The thumb piece between the top panel of a toy drone and the tactile switch on its board. One press must also stop the rotors, so it may neither stick nor hold the switch down.

Heights are from the top of the released switch plunger, on its axis:
- plunger 1.5 mm across, travel 0.25 mm, force 1.5 N; the switch supplies the return
- panel hole 5.9 mm across, from 4.8 mm up to 6.6 mm, where a surrounding ring ends
- a flat thumb laid on the ring mustn't press the button
- the button can't fall out, whichever way up the drone is
- it is dropped into the upturned panel by hand, with no fastening

We need 200,000 a year from moulds without slides.

It is one loose cap in clear ABS, injection moulded and parted under its flange.

The cap is 5.6 mm across, which leaves 0.15 mm a side in the hole. Its rim ends at 6.5 mm, 0.1 mm below the ring. A 6.4 mm flange under the panel keeps it captive.

The flange's top is at 4.5 mm, so there is 0.3 mm of free travel below the panel. Without it, a slightly low panel would hold the switch down.

A 1.8 mm stem in the middle stands on the plunger. The space round the stem is hollow, which keeps the cap's top and skirt near 0.9 mm thick. The top is dished by 0.15 mm.

CAD program (build123d, mm):

```python
"""Power button. A cap with a flange under the panel; its stem ends at z = 0, on the switch."""

from build123d import *

BUTTON_D = 5.6
BUTTON_TOP = 8.9
BUTTON_SEAT, BUTTON_FLANGE_D, BUTTON_FLANGE_T, BUTTON_STEM_D = 7.2, 6.4, 0.9, 1.8
BUTTON_LIFT = 0.3  # free travel under the panel, so that no pile-up of tolerances holds the switch down
BOARD_T = 0.8
SWITCH_H = 1.2
PLUNGER_OUT = 0.4
BUTTON_FOOT = BOARD_T + SWITCH_H + PLUNGER_OUT

r, seat, top, stem = BUTTON_D / 2, BUTTON_SEAT - BUTTON_LIFT - BUTTON_FOOT, BUTTON_TOP - BUTTON_FOOT, BUTTON_STEM_D / 2
under = seat - BUTTON_FLANGE_T
with BuildPart() as button:
    with BuildSketch(Plane.XZ):
        Polygon((0, 0), (stem - 0.05, 0), (stem + 0.03, top - 1.1), (r - 0.95, top - 1.1), (r - 0.9, under), (BUTTON_FLANGE_D / 2, under),
                (BUTTON_FLANGE_D / 2, seat), (r, seat), (r - 0.03, top - 0.3), (r - 0.3, top), (r - 0.8, top), (r - 1.1, top - 0.15), (0, top - 0.15), align=None)
    revolve(axis=Axis.Z)

result = button.part
```
